- Two identical pieces a year, for two places in a small belt lift.
- Place 1, lower shaft: driven by a gear of module 1, 26 teeth and 20° pressure angle, 26 mm away, at 1:1. Only 4.6 mm of face width overlaps.
- Place 2, upper shaft: meshes with nothing. It lies against the open end of a toothed pulley and keeps a belt from running off. The belt's back is at 13.7 mm radius.
- Datum: the pulley's outer end. In both places the piece fills 16 mm outward from there, and the shaft's flat is centred at 8 mm.
- In place 1 the teeth are at the far end from the pulley; in place 2 they are against it.
- The driving gear in place 1 is screwed to a servo horn, whose arms sweep past the piece's toothed end, 17.4 mm outward from the datum.
- Shaft: 7.94 mm, with a flat 5 mm long for an M3 set screw.
- Load: 0.39 N m at stall, under 1 turn a second, without lubrication.

One piece can serve both places if it works either way round. The length is 16 mm and the set screw sits at 8, so its hole meets the shaft's flat in both positions.

The mating gear fixes module 1 and 26 teeth. The tip diameter is then 28 mm, just above the belt's back at 27.4, so the tooth face also works as a flange.

I turn the blank from acetal, which runs dry, and hob the teeth. At stall the tooth force is 0.39 N m / 13 mm = 30 N. Over the 4.6 mm overlap the root stress is 30 / (4.6 × 1 × 0.35) = 19 MPa, which acetal carries. The teeth are 6 mm wide and thinned by 0.15 mm for backlash.

The other 10 mm is a hub of 18.5 mm diameter. It gives the M3 screw a wall of 5.25 mm to hold in and lets the hob run out above it.

The part in FreeCAD (millimetres):

```python
"""Shaft gear. z = 0 is its toothed end: against the pulley in place 2, 16 mm out from the pulley in place 1."""

import math
import FreeCAD as App
import Part
from FreeCAD import Vector

M3 = 3
MODULE, GEAR_TEETH, GEAR_FACE, BACKLASH = 1, 26, 6, 0.15
GEAR_HUB_D, GEAR_HUB_L = 18.5, 10  # in place 1 the servo horn's arms pass 1.4 beyond the toothed end
GEAR_SCREW = (GEAR_HUB_L + GEAR_FACE) / 2  # set screw from either end
EDGE, LEAD_IN = 0.4, 0.3  # edge break, and chamfer of a reamed bore
BORE = 8


def polar(r, angle):
    return Vector(r * math.cos(math.radians(angle)), r * math.sin(math.radians(angle)), 0)


def gear_sketch():
    """Involute teeth, one of them on +x."""
    pitch = MODULE * GEAR_TEETH / 2
    base, root, tip = pitch * math.cos(math.radians(20)), pitch - 1.25 * MODULE, pitch + MODULE

    def half_tooth(r):
        roll = lambda q: math.tan(math.acos(base / q)) - math.acos(base / q)
        return math.degrees((math.pi * MODULE / 2 - BACKLASH) / (2 * pitch) + roll(pitch) - roll(r))

    teeth = []
    for k in range(GEAR_TEETH):
        a, step = k * 360 / GEAR_TEETH, 360 / GEAR_TEETH
        foot = half_tooth(base) + 0.5
        teeth += [
            Part.LineSegment(polar(root, a - foot), polar(base, a - half_tooth(base))),
            Part.Arc(*[polar(r, a - half_tooth(r)) for r in (base, pitch, tip)]),
            Part.Arc(polar(tip, a - half_tooth(tip)), polar(tip, a), polar(tip, a + half_tooth(tip))),
            Part.Arc(*[polar(r, a + half_tooth(r)) for r in (tip, pitch, base)]),
            Part.LineSegment(polar(base, a + half_tooth(base)), polar(root, a + foot)),
            Part.Arc(polar(root, a + foot), polar(root, a + step / 2), polar(root, a + step - foot)),
        ]
    return Part.Face(Part.Wire([curve.toShape() for curve in teeth]))


gear = gear_sketch().extrude(Vector(0, 0, GEAR_FACE))
gear = gear.fuse(Part.makeCylinder(GEAR_HUB_D / 2, GEAR_FACE + GEAR_HUB_L)).removeSplitter()
gear = gear.makeChamfer(EDGE, [e for e in gear.Edges if e.BoundBox.ZMin > GEAR_FACE + GEAR_HUB_L - 0.01])
gear = gear.cut(Part.makeCylinder(BORE / 2, GEAR_FACE + GEAR_HUB_L))
gear = gear.makeChamfer(LEAD_IN, [e for e in gear.Edges if abs(e.Length - math.pi * BORE) < 0.01])
gear = gear.cut(Part.makeCylinder(M3 / 2, GEAR_HUB_D, Vector(0, 0, GEAR_SCREW), Vector(1, 0, 0)))

result = gear
Part.show(result)
```
